Design the cover over a pump's air cylinder and pressure regulator. Datum: the cabinet top's front left corner; x right, y back.

- Cylinder: x 114 to 182, y 84 to 148, 182 mm high.
- Regulator: x 50 to 90, y 10 to 50, 92 mm high. Its handwheel, 64 mm in diameter at (70, 24), lies 21.5 to 31.5 mm up. Its rim must stay within a thumb's reach from the front.
- A sill closes the front up to 15.5 mm, as far as x = 164.5.
- A fixed back wall, from 85 to 211 mm up, leans forward. Its rear face lies on a line from y = 166.5 at the cabinet top to y = 146.5 at 215 mm up. It has two M4 press nuts, at x = 60.5 and 160.5, 202.5 mm up, and rises from a low cover that closes the rear below it.
- A tab on the left, centred on y = 115 and 22.5 mm high, leans in 5.6° from x = 1.5. It has an M4 press nut in its middle, 13.5 mm up.
- On the right, a deck begins at x = 206, 88 mm up.

The cover must lift off for service and stay under 250 mm high. 100 a year.

At 100 a year a mould this size doesn't pay, so the hood is 1.5 mm DC01 steel, laser cut, folded and powder coated. Front, top, both sides and a rear lip come from one blank, and sides and top meet at a 0.3 mm seam.

It is 215.5 mm high, which leaves 32 mm over the cylinder. The 22 mm lip hooks behind the fixed back wall. Two M4 screws there and one into the left tab hold the hood; with them out it lifts off.

The front is cut away up to 33.5 mm as far as x = 165. Above the sill this leaves an 18 mm window, through which the handwheel stands 8 mm out. The right side ends 10 mm below the deck's edge, except for its front 25 mm, because the deck hides the rest. A narrow slanted slot runs up the front from the window's corner.

The model, in FreeCAD:

```python
"""Hood. Three screws hold it; it lifts off the pump and the regulator.
x and y start at the cabinet top's front left corner, but z starts at the cabinet's feet: the cabinet top is ROOF, z = 408.5."""

import math
import FreeCAD as App
import Part
from FreeCAD import Vector

X, Y, Z = Vector(1, 0, 0), Vector(0, 1, 0), Vector(0, 0, 1)
CLEAR = {2: 2.4, 2.5: 2.9, 3: 3.4, 4: 4.5, 5: 5.5, 6: 6.6, 8: 9}
SHEET = 1.5
PLATE = 2.5
CEILING = 406
ROOF = CEILING + PLATE
HOOD = dict(top=624, foot=((0, 205), (0, 168)), crown=((21, 200), (3, 148)), lip=22, screws=100)  # foot and crown: x and y at the top plate and at its top
SEAM = 0.3
HOOD_WINDOW, HOOD_GROOVE = dict(x=165, z=(424, 442)), dict(top=(171, 530), width=2.5)
DECK = dict(z=497, screw_z=421)


def facing(at, normal):
    """A plane through a point, as (point, unit normal)."""
    return Vector(at), Vector(normal).normalize()


def offset(plane, distance):
    """A plane moved along its normal."""
    return plane[0] + plane[1] * distance, plane[1]


def above(z):
    return facing((0, 0, z), Z)


def below(z):
    return facing((0, 0, z), -Z)


def drill(part, d, *holes):
    """Cuts holes through the sheet behind each of the faces, at the face's point."""
    for at, normal in holes:
        part = part.cut(Part.makeCylinder(d / 2, SHEET + 2, at + normal, -normal))
    return part


def side(x, way):
    """A face at x that looks along +x (way 1) or -x (way -1)."""
    return facing((x, 0, 0), X * way)


def front(y):
    """A face at y that looks along -y."""
    return facing((0, y, 0), -Y)


def meet(*planes):
    """The corner in which three planes meet."""
    (a, b, c), (da, db, dc) = [n for p, n in planes], [p.dot(n) for p, n in planes]
    return (b.cross(c) * da + c.cross(a) * db + a.cross(b) * dc) * (1 / a.dot(b.cross(c)))


def sloping(a, b, along):
    """The plane through two points that runs along a direction."""
    return facing(a, (Vector(b) - Vector(a)).cross(along))


def flat_sheet(face, *bounds, thick=SHEET):
    """Flat sheet behind a face; its edges lie on the planes that bound it, in their order."""
    points = [meet(face, a, b) for a, b in zip(bounds, bounds[1:] + bounds[:1])]
    return Part.Face(Part.makePolygon(points + points[:1])).extrude(face[1] * -thick)


def flange(part, face, wall, *bounds, corners=(0, 0), thick=SHEET):
    """Folds the sheet behind face into the plane wall, with an inside radius of one thickness; both planes lie on the outside of the bend.
    The flange's edges lie on bounds. corners: at which of its two ends the sheet ends too; at the others a relief is cut."""
    n, w = face[1], wall[1]
    angle, cosine = n.getAngle(w), n.dot(w)
    out, down = (w - n * cosine).normalize(), (w * cosine - n).normalize()
    a, b = (meet(face, wall, end) for end in (bounds[0], bounds[-1]))
    along, setback = (b - a).normalize(), 2 * thick * math.tan(angle / 2)
    ends = [facing(at + along * (way * (8 * thick if corner else thick)), along) for at, way, corner in zip((a, b), (-1, 1), corners)]
    relief = flat_sheet(face, ends[0], facing(a - out * setback, out), ends[1], facing(a + out * (2 * thick), out), thick=thick)
    start, end = (at - out * setback + along * (way * (2 * thick + 1) * corner) for at, way, corner in zip((a, b), (1, -1), corners))
    section = Part.Face(Part.makePolygon([start, end, end - n * thick, start - n * thick, start]))
    bend = section.revolve(start - n * (2 * thick), n.cross(w), math.degrees(angle))
    sheet = flat_sheet(wall, *bounds, facing(a + down * setback, down), thick=thick)
    return part.cut(relief).fuse(bend).fuse(sheet).removeSplitter()


SOLE = below(ROOF)
HOOD_LEFT, HOOD_RIGHT = (sloping((HOOD["foot"][0][k], 0, ROOF), (HOOD["crown"][0][k], 0, HOOD["top"]), way) for k, way in enumerate((Y, -Y)))
HOOD_FRONT, HOOD_REAR = (sloping((0, HOOD["foot"][1][k], ROOF), (0, HOOD["crown"][1][k], HOOD["top"]), way) for k, way in enumerate((-X, X)))
HOOD_FOOT = facing(meet(HOOD_LEFT, front(115), above(DECK["screw_z"] + 1)), HOOD_LEFT[1])
HOOD_LIP = [facing(meet(HOOD_REAR, side(sum(HOOD["crown"][0]) / 2 + way * HOOD["screws"] / 2, 1), above(HOOD["top"] - 13)), HOOD_REAR[1]) for way in (-1, 1)]


def inside_of(face):
    """Where a flange ends that meets the sheet behind this face at a corner."""
    return offset(face, -SHEET - SEAM)


top, lintel, sole = above(HOOD["top"]), above(HOOD_WINDOW["z"][1]), offset(SOLE, -SEAM)
lip_ends = [side(x - way * 6, way) for x, way in zip(HOOD["crown"][0], (-1, 1))]
groove = sloping((HOOD_WINDOW["x"], 0, HOOD_WINDOW["z"][1]), (HOOD_GROOVE["top"][0], 0, HOOD_GROOVE["top"][1]), Y)

hood = flat_sheet(HOOD_FRONT, HOOD_LEFT, top, HOOD_RIGHT, SOLE, side(HOOD_WINDOW["x"], -1), lintel)
hood = hood.cut(flat_sheet(HOOD_FRONT, groove, above(HOOD_GROOVE["top"][1]), offset(groove, HOOD_GROOVE["width"]), lintel))
hood = flange(hood, HOOD_FRONT, top, HOOD_LEFT, HOOD_REAR, HOOD_RIGHT, corners=(1, 1))
hood = flange(hood, top, HOOD_REAR, lip_ends[0], offset(top, -HOOD["lip"]), lip_ends[1])
hood = flange(hood, HOOD_FRONT, HOOD_RIGHT, inside_of(top), HOOD_REAR, above(DECK["z"] - 10), front(25), sole, corners=(1, 1))
hood = flange(hood, HOOD_FRONT, HOOD_LEFT, inside_of(top), HOOD_REAR, sole, front(2 * PLATE + 1), lintel, corners=(1, 1))
hood = drill(hood, CLEAR[4], HOOD_FOOT, *HOOD_LIP)

result = hood
Part.show(result)
```
